A lead screw beside a fire monitor's nozzle pushes a post back and forth. Cover its underside, the side facing the nozzle; a hood covers the upper side and is drawn off forward without our part.

Datum: front face of the mounting plate z = 0, jet direction +z, x upward from the jet's axis.
- Lead screw: M8 at x = 73, ending at z = 52, with a nut of radius 7.5 near its end.
- Post: a 14 mm hexagon pointing down at the nozzle. Its centre travels from z = 14 to 34, and it must pass through our part.
- M3 screws enter the plate at x = 61, y = ±19.5. They also hold the hood, whose flange lies on ours, 3 mm above the plate.
- Foam gasket on the plate, 1.5 thick, to be squeezed to 1.
- Below us a sleeve of radius 44 slides.

Spray gets in and must run out, also with the nozzle pointing straight down. 300 a year.

I make this a printed half shell in PA12: light duty, 300 a year, and a shape that would need a tool of its own otherwise.

It wraps the screw from below with an outside radius of 19 and a 2.5 mm wall, and is 62 mm long. That leaves 9 mm round the nut and 7.5 mm beyond the screw's end. It stops 0.2 mm below the screw's centre line, where the hood takes over, so the hood can leave without it.

The post's slot is 17.5 mm wide, which clears the hexagon's corners (16.2 across) at any angle. It starts at the plate and runs to z = 43, past the post's forward position.

The flange ends at 3 mm to fit under the hood's. Pads 1 mm high at the two screws set the gasket's squeeze.

Water leaves by the slot when the nozzle is level. A 3 mm hole in the front end drains the shell when it points down.

At slants between the two, these openings alone would leave up to 5 mm of water in the pocket ahead of the slot, most at about 30 degrees down, as the front hole's edge lies 9 mm above the shell's bottom. So a second hole, 5 mm wide, goes up through the underside at y = 0, z = 55, and leaves less than 1 mm at any slant.

CAD program (FreeCAD, mm):

```python
"""Screw guard."""

import FreeCAD as App
import Part
from FreeCAD import Vector

CLEAR = {3: 3.4, 4: 4.5, 5: 5.5, 6: 6.6}

STROKE = 20
PRINT_PLAY = 0.2
CLAMP_AT = 206
CLAMP_THICK = 16
ACTUATOR_AT, ACTUATOR_PLATE, SCREW_UP, GEAR_TEETH, GEAR_MODULE = CLAMP_AT + CLAMP_THICK, 10, 73, 28, 1
MOTOR_UP = SCREW_UP + GEAR_TEETH * GEAR_MODULE
CASE_MID, CASE_SIZE, CASE_CORNER, CASE_R, CASE_WALL = (SCREW_UP + MOTOR_UP) / 2, (66, 48), 5, 19, 2.5
CASE_BOLTS = [(CASE_MID - 26, y) for y in (19.5, -19.5)]
HOOD_LONG = 62
HOOD_LAP = 3
HOOD_NOSE = 11
CASE_PAD = (7, 1)
POST_AT = 246
POST_SLOT = 17.5
DRAIN = 3
POCKET_DRAIN = (5, 55)  # width, place along the shell
POST_IN_HOOD = POST_AT - ACTUATOR_AT - ACTUATOR_PLATE


def dome(radius, bottom, top, nose):
    """Round shell about the screw, with its top edge rounded."""
    body = Part.makeCylinder(radius, top - bottom, Vector(SCREW_UP, 0, bottom))
    return body.makeFillet(nose, [e for e in body.Edges if e.CenterOfMass.z > top - 0.01])


def flange_plate(height):
    left, half = CASE_MID - (CASE_SIZE[0] + 0.6) / 2, CASE_SIZE[1] / 2
    plate = Part.makeBox(SCREW_UP - left, CASE_SIZE[1], height - CASE_PAD[1], Vector(left, -half, CASE_PAD[1]))
    corners = [
        e for e in plate.Edges
        if abs(e.CenterOfMass.x - left) < 0.01 and abs(abs(e.CenterOfMass.y) - half) < 0.01
    ]
    return plate.makeFillet(CASE_CORNER, corners)


def post_slot():
    """The post's slot."""
    r, end = POST_SLOT / 2, POST_IN_HOOD + STROKE + 0.5
    a, b, c, d = Vector(0, -r, 0), Vector(0, -r, end), Vector(0, r, end), Vector(0, r, 0)
    wire = Part.Wire([
        Part.LineSegment(a, b).toShape(),
        Part.Arc(b, Vector(0, 0, end + r), c).toShape(),
        Part.LineSegment(c, d).toShape(),
        Part.LineSegment(d, a).toShape(),
    ])
    return Part.Face(wire).extrude(Vector(SCREW_UP, 0, 0))


rooms = dome(CASE_R - CASE_WALL, 0, HOOD_LONG - CASE_WALL, HOOD_NOSE - CASE_WALL - 1)
pads = [Part.makeCylinder(CASE_PAD[0] / 2, CASE_PAD[1], Vector(x, y, 0)) for x, y in CASE_BOLTS]
part = dome(CASE_R, CASE_PAD[1], HOOD_LONG, HOOD_NOSE - 1)
part = part.multiFuse([flange_plate(HOOD_LAP)] + pads).removeSplitter()
part = part.cut(rooms).cut(post_slot())
for x, y in CASE_BOLTS:
    part = part.cut(Part.makeCylinder(CLEAR[3] / 2, HOOD_LAP, Vector(x, y, 0)))

# only the screw's side stays
part = part.common(Part.makeBox(SCREW_UP - PRINT_PLAY, 100, HOOD_LONG + 20, Vector(0, -50, -10)))

# drains it when the barrel points down
part = part.cut(Part.makeCylinder(DRAIN / 2, HOOD_NOSE, Vector(SCREW_UP - 2 * DRAIN, 0, HOOD_LONG - HOOD_NOSE)))
# drains the pocket ahead of the slot when the barrel slants
part = part.cut(Part.makeCylinder(POCKET_DRAIN[0] / 2, SCREW_UP, Vector(0, 0, POCKET_DRAIN[1]), Vector(1, 0, 0)))

result = part.removeSplitter()
Part.show(result)
```
